- Slits the plastic cover of scrap cable lengthwise. It isn't driven: the moving cable turns it.
- Clamped on a hub with a 16.97 mm seat, between a flange and a nut, both 22 mm across.
- Covers are up to 4 mm thick, and the hub may not press on the cable.
- From the hub's axis, the bottom of the cable's groove comes as near as 16.6 mm at the lowest setting. A screw head above comes to 19.5 mm.
- Pressed on the cable with 300 N, and with up to 555 N over a lump. It will meet copper now and then.
- A wearing part, changed by the user; 3,000 a year for new machines, plus spares.

The diameter is boxed in: 22 mm of hub plus twice the 4 mm cover gives at least 30 mm, and the groove allows 33 mm. At 32 mm the edge stands 5 mm proud of the hub and still clears the groove's bottom.

The edge has to survive touches of copper, so I use O1 tool steel at 58 HRC. Two bevels of 15° make a 30° edge, fine enough to part plastic and not so thin that it chips. On a 2 mm disc each bevel is 3.7 mm wide and begins at 24.5 mm diameter, outside the hub, so the hub clamps flat faces only.

The ring is laser cut from strip and quenched in oil. Hardening warps a thin disc, so bore, faces and bevels are ground afterwards. The bore is 17 mm, 0.03 mm over the seat, which centres the edge and still lets the user slide the blade off.

CAD program (OpenSCAD, mm):

```openscad
// Blade.

$fn = 192;

blade_d = 32;
blade_t = 2;
blade_bore = 17;
bevel = 15;
bevel_l = blade_t / 2 / tan(bevel);

bore = blade_bore / 2;
heel = blade_d / 2 - bevel_l;
t = blade_t / 2;

// A solid of revolution about Z, from [radius, height] corners.
module turned(profile) {
    rotate_extrude()
        polygon(profile);
}

turned([[bore, -t], [heel, -t], [blade_d / 2, 0], [heel, t], [bore, t]]);
```
